- Service door in the column of a robot's base, 300 a year. Behind it are two backup cells and a grease plug.
- Datum: the column's axis, and heights from the floor.
- The column is a cone, radius 121 at height 28 and 130 at height 277. The door should continue its surface.
- Recess in the column: 122 mm wide, from height 45 to 209, corners of 10, with a flat floor 100 mm from the axis.
- A gasket 0.85 mm thick when fitted lies on that floor, round an opening 90 mm wide from height 61 to 193.
- M4 threads at x = ±53, heights 56, 127 and 198.
- The cells reach out to 105 mm from the axis, over x = ±29, heights 141 to 185.
- Knocks from passing work; dust and oil mist.

The outside is part of a cone and the back is flat, so thickness runs from about 5 mm at the lower corners to 27 at the crown. Bent sheet can't make that, and a solid block would be heavy. I sand-cast it in A356, face up over a core, and mill only the joint face and the screw seats. Then it is tumbled and painted.

The outline is 120 × 162, which leaves 1 mm round it in the recess for draft and paint. The core hollows out 96 × 152 and leaves a 4 mm wall behind the cone. The cells need that room, since they stand 4 mm past the joint face. The rim is 12 mm wide at the sides, where the screws are.

Each M4 head sits on 5 mm of metal in an 8 mm notch that runs out at the side. At the lowest screws the door is 9 mm thick, so a 4 mm head ends flush at its middle and stands about 2 mm proud at its outer edge.

The model, in build123d:

```python
"""Hatch."""

import math
from typing import NamedTuple
from build123d import *

def paired(*spots):
    """Spots with their mirror images across the first coordinate."""
    return [(k * a, *rest) for a, *rest in spots for k in ((1, -1) if a else (1,))]


def disc(d, centre=(0, 0)):
    """An outline is a list of circles (a, b, radius) with a band drawn taut round them."""
    return [(*centre, d / 2)]


def rounded(a0, a1, b0, b1, r):
    return [(a0 + r, b0 + r, r), (a1 - r, b0 + r, r), (a1 - r, b1 - r, r), (a0 + r, b1 - r, r)]


def grown(circles, by):
    return [(a, b, r + by) for a, b, r in circles]


STOCK = 2  # machining stock on castings
DRAFT = math.tan(math.radians(1.5))
LEAD = 0.5  # lead-in chamfer of seats
SQUEEZED = 0.85
PITCH = {3: 0.5, 4: 0.7, 5: 0.8, 6: 1, 8: 1.25, 10: 1.5, 12: 1.75}
CLEAR = {3: 3.4, 4: 4.5, 5: 5.5, 6: 6.6}
SINK = {3: 6.5, 4: 8, 5: 10, 6: 11}
FOOT_T = 28
COLUMN_FOOT_R = 121
COLUMN_R = 130
DECK_Z = 277
HATCH = rounded(-60, 60, 46, 208, 9)
HATCH_Y = -100
HATCH_WALL = 4
HATCH_SCREWS = paired((53, 56), (53, 127), (53, 198))
HATCH_HOLLOW = rounded(-48, 48, 51, 203, 14)


def sign(side):
    return -1 if side[0] == "-" else 1


def spot(side, a, b, level):
    """A point seen from a side: (a, b) is (y, z) from X, (x, z) from Y and (x, y) from Z."""
    return Vector(*{"X": (level, a, b), "Y": (a, level, b), "Z": (a, b, level)}[side[-1]])


def band(circles):
    """The arcs of an outline, anticlockwise: centre, radius, first and last angle. A negative radius makes a hollow corner."""
    if sum(p[0] * q[1] - q[0] * p[1] for p, q in zip(circles, circles[1:] + circles[:1])) < 0:
        circles = circles[::-1]
    pairs = zip(circles, circles[1:] + circles[:1])
    normals = [math.atan2(q[1] - p[1], q[0] - p[0]) - math.acos((p[2] - q[2]) / math.dist(p[:2], q[:2])) for p, q in pairs]
    return [(*c, normals[k - 1], normals[k - 1] + (normals[k] - normals[k - 1]) % math.copysign(math.tau, c[2])) for k, c in enumerate(circles)]


def outline(side, circles, level=0):
    if len(circles) == 1:
        a, b, r = circles[0]
        return Wire.make_circle(r, Plane(spot(side, a, b, level), spot(side, 0.6, 0.8, 0), spot(side, 0, 0, 1)))
    arcs = [[spot(side, a + r * math.cos(t), b + r * math.sin(t), level) for t in (t0, (t0 + t1) / 2, t1)] for a, b, r, t0, t1 in band(circles)]
    return Wire([e for p, q in zip(arcs, arcs[1:] + arcs[:1]) for e in (Edge.make_three_point_arc(*p), Edge.make_line(p[2], q[0]))])


def prism(side, circles, start, end):
    return Solid.extrude(Face(outline(side, circles, start)), spot(side, 0, 0, end - start))


def tapered(side, circles, *levels, smooth=False):
    """A loft through an outline at each (level, inset)."""
    return Solid.make_loft([outline(side, grown(circles, -inset), level) for level, inset in levels], not smooth)


def drafted(side, circles, start, end, slope=DRAFT):
    return tapered(side, circles, (start, 0), (end, abs(end - start) * slope))


def profile(side, corners, level=0):
    """A face through corners (a, b), rounded where a corner gives a radius."""
    face = Face(Wire.make_polygon([spot(side, a, b, level) for a, b, *_ in corners]))
    for a, b, *radius in corners:
        if radius:
            face = face.fillet_2d(radius[0], [min(face.vertices(), key=lambda v: (Vector(v) - spot(side, a, b, level)).length)])
    return face


def spun(side, corners, centre=(0, 0)):
    """A solid of revolution through corners (radius, level)."""
    plane = Plane(spot(side, *centre, 0), spot(side, 0.6, 0.8, 0), spot(side, 0, 0, 1))
    return Solid.revolve(plane * profile("Y", corners), 360, Axis(plane.origin, plane.z_dir))


class Cut(NamedTuple):
    """A machined feature, entered from one side. Levels are coordinates along that side's axis."""
    kind: str
    name: str
    side: str
    top: float
    floor: float
    shape: list  # an outline, or the spots of holes
    size: float = 0  # diameter, thread or width
    cored: list = None  # the opening that is there before
    lead: float = None  # level of a lead-in chamfer: this cut is a fit
    bored: tuple = None  # the levels between which the boring head runs, where it finishes a seat on the far side as well or instead


def faced(name, side, level, circles, cored=None, stock=2 * STOCK + 1):
    return Cut("face", name, side, level + sign(side) * stock, level, circles, cored=cored)


def drilled(name, side, level, depth, spots, d):
    return Cut("drill", name, side, level, level - sign(side) * depth, spots, d)


def slotted(name, side, top, floor, runs, width):
    return Cut("slot", name, side, top, floor, runs, width)


def pilot_hole(cut):
    """Diameter and extra depth of the hole that is drilled first."""
    return {"tap": (round(cut.size - PITCH.get(cut.size, 0), 1), 2.5 * PITCH.get(cut.size, 0)), "ream": (round(cut.size - 0.2, 1), 1)}.get(cut.kind, (cut.size, 0))


def removed(cut):
    """The solids that a feature takes away."""
    side, k = cut.side, sign(cut.side)
    if cut.kind == "contour":
        core = prism(side, cut.shape, cut.floor - k, cut.top + 2 * k)
        if cut.lead is not None:
            core = core - (prism(side, grown(cut.shape, 1), cut.top - k * LEAD, cut.top + 3 * k) - tapered(side, cut.shape, (cut.top - k * (LEAD + 2), -2), (cut.top + k, LEAD + 1)))
        return [prism(side, grown(cut.shape, cut.size), cut.floor, cut.top + k) - core]
    if cut.kind == "pocket" and cut.lead is not None and len(cut.shape) == 1:
        a, b, r = cut.shape[0]
        return [spun(side, [(0, cut.floor), (r, cut.floor), (r, cut.lead - k * LEAD), (r + LEAD + 0.2, cut.top), (0, cut.top)], (a, b))]
    if cut.kind in ("face", "pocket"):
        lead = [tapered(side, cut.shape, (cut.lead - k * (LEAD + 1), 1), (cut.top, -LEAD - 0.2))] if cut.lead is not None else []
        return [prism(side, cut.shape, cut.floor, cut.top).fuse(*lead) if lead else prism(side, cut.shape, cut.floor, cut.top)]
    if cut.kind == "slot":
        return [prism(side, [(*p, cut.size / 2), (*q, cut.size / 2)], cut.floor, cut.top + k) for p, q in cut.shape]
    if cut.kind == "arc":
        path = Edge.make_three_point_arc(*((a, b) for a, b in cut.shape))
        flat = Face(Wire([path]).offset_2d(cut.size / 2))
        plane = Plane(spot(side, 0, 0, cut.floor), spot(side, 1, 0, 0), spot(side, 1, 0, 0).cross(spot(side, 0, 1, 0)))
        return [Solid.extrude(plane * flat, spot(side, 0, 0, cut.top + k - cut.floor))]
    if cut.kind == "sink":
        return [prism(side, disc(cut.size, p), cut.floor, cut.top) for p in cut.shape]
    d, extra = pilot_hole(cut)
    end, start = cut.floor - k * extra, cut.top + k * 1.5
    steps = [(d / 2, end), (d / 2, cut.floor)] if extra else []
    return [spun(side, [(0, end - k * d * 0.182), *steps, (cut.size / 2, cut.floor), (cut.size / 2, start), (0, start)], p) for p in cut.shape]


def machine(cuts):
    """Takes machined features off the part that is being built."""
    for cut in cuts:
        add(removed(cut), mode=Mode.SUBTRACT, clean=False)


def column(inset=0):
    return spun("Z", [(0, FOOT_T), (COLUMN_FOOT_R - inset, FOOT_T), (COLUMN_R - inset, DECK_Z), (0, DECK_Z)])


def hatch_outside():
    return drafted("Y", HATCH, HATCH_Y - SQUEEZED + STOCK, -COLUMN_R - 2) & column()


def hatch_room():
    return drafted("Y", HATCH_HOLLOW, HATCH_Y + STOCK + 2, -COLUMN_R - 2, 2 * DRAFT) & column(HATCH_WALL)


def hatch_cuts():
    back = HATCH_Y - SQUEEZED
    return [
        faced("joint face", "+Y", back, grown(HATCH, 1), HATCH_HOLLOW),
        drilled("screw holes", "+Y", back, 6, HATCH_SCREWS, CLEAR[4]),
        slotted("notches for the heads", "-Y", -COLUMN_R, back - 5, [((x, z), (x * 1.2, z)) for x, z in HATCH_SCREWS], SINK[4]),
    ]


with BuildPart() as hatch:
    add(hatch_outside())
    add(hatch_room(), mode=Mode.SUBTRACT)
    machine(hatch_cuts())

result = hatch.part
```
